- Post that keeps a cam plate from turning, stops the handle above it, and shows the cutter's height.
- Datum: underside of the cam plate, z = 0, up positive. The post stands 13 mm from the handle's axis.
- The cam plate is 4 mm thick with a 4 mm hole.
- The handle's underside is at z = 4.2. An arc slot in it, 4.4 mm wide and 2.8 mm deep, ends against the post. The handle can rise 1.5 mm and must stay caught.
- Below, the post slides in a 6 mm hole through a 6 mm thick slide. The slide's top is at z = -16.5 at height zero and z = -21.5 at 5 mm, where travel must end. Heights are read there in whole millimetres.
- Load: 3 N m on the handle, or 230 N at the post's tip.
- 200 pieces yearly; greased, dry room.

The worst case is the handle forced against its stop at full height. The post is then a cantilever from the slide: 230 N x 27 mm = 6.2 N m. At a reading ring, where 5.6 mm of diameter is left, that makes about 360 MPa. The 4 mm neck at the plate's underside carries only 230 N x 5.4 mm = 1.2 N m, which makes about 200 MPa, and its sharp corner may double that locally. Soft stainless would bend, so I turn it from 420, harden it to 48 HRC and grind the fits.

The body is 5.9 mm, which slides in the 6 mm hole with 0.1 mm of play. The upper end is 4.012 mm for a press fit in the plate. It reaches z = 6.6, 0.4 mm short of the slot's roof, and 0.9 mm is still engaged when the handle has risen 1.5 mm.

Six rings, 0.4 mm wide and 0.15 mm deep, lie 1 mm apart from z = -16.5 to -21.5. A groove with its upper flank at z = -27.5 takes a standard E-clip, which meets the slide's underside at 5 mm and stops the post within the groove's 0.05 mm of play.

The part in CadQuery (millimetres):

```python
"""Height scale. A ringed post that keeps the cam plate from turning; it is read at the slide's top face."""

import cadquery as cq

SLIDE_T = 6
PITCH, DIAL_TRAVEL = 0.5, 5
UNDER_ZERO = PITCH  # a spare turn, so that zero can be set with the wheel on the table
DIAL_H = 11
HUB_H = 5
POST_D = 5.9
POST_HOLE = 6
POST_L = 30
RING_W = 0.4
RING_DEPTH = 0.15
POST_RINGS = [-(DIAL_H + HUB_H + UNDER_ZERO + mm) for mm in range(DIAL_TRAVEL + 1)]
POST_CLIP, POST_STOP = (4, 9, 0.7), POST_RINGS[-1] - SLIDE_T  # DIN 6799 (groove, outside, thickness); it ends the height's travel
PIN_D = 4
PIN_L = 6.6
CLIP_PLAY = 0.05
PRESS = 0.012
EDGE = 0.3


def ring(outside, bore, length):
    return cq.Workplane("XY").circle(outside / 2).circle(bore / 2).extrude(length)


def clip_groove(size, top):
    """The groove of an E-clip; top is its upper flank."""
    root, outside, thickness = size
    return ring(outside, root, thickness + CLIP_PLAY).translate((0, 0, top - thickness - CLIP_PLAY))


post = (
    cq.Workplane("XY", origin=(0, 0, -POST_L))
    .circle(POST_D / 2)
    .extrude(POST_L)
    .faces("<Z or >Z")
    .edges()
    .chamfer(EDGE)
)
pin = (
    cq.Workplane("XY")
    .circle((PIN_D + PRESS) / 2)
    .extrude(PIN_L)
    .faces(">Z")
    .edges()
    .chamfer(EDGE)
)
post = post.union(pin)
for z in POST_RINGS:
    post = post.cut(ring(POST_HOLE, POST_D - 2 * RING_DEPTH, RING_W).translate((0, 0, z - RING_W / 2)))
post = post.cut(clip_groove(POST_CLIP, POST_STOP))

result = post
```
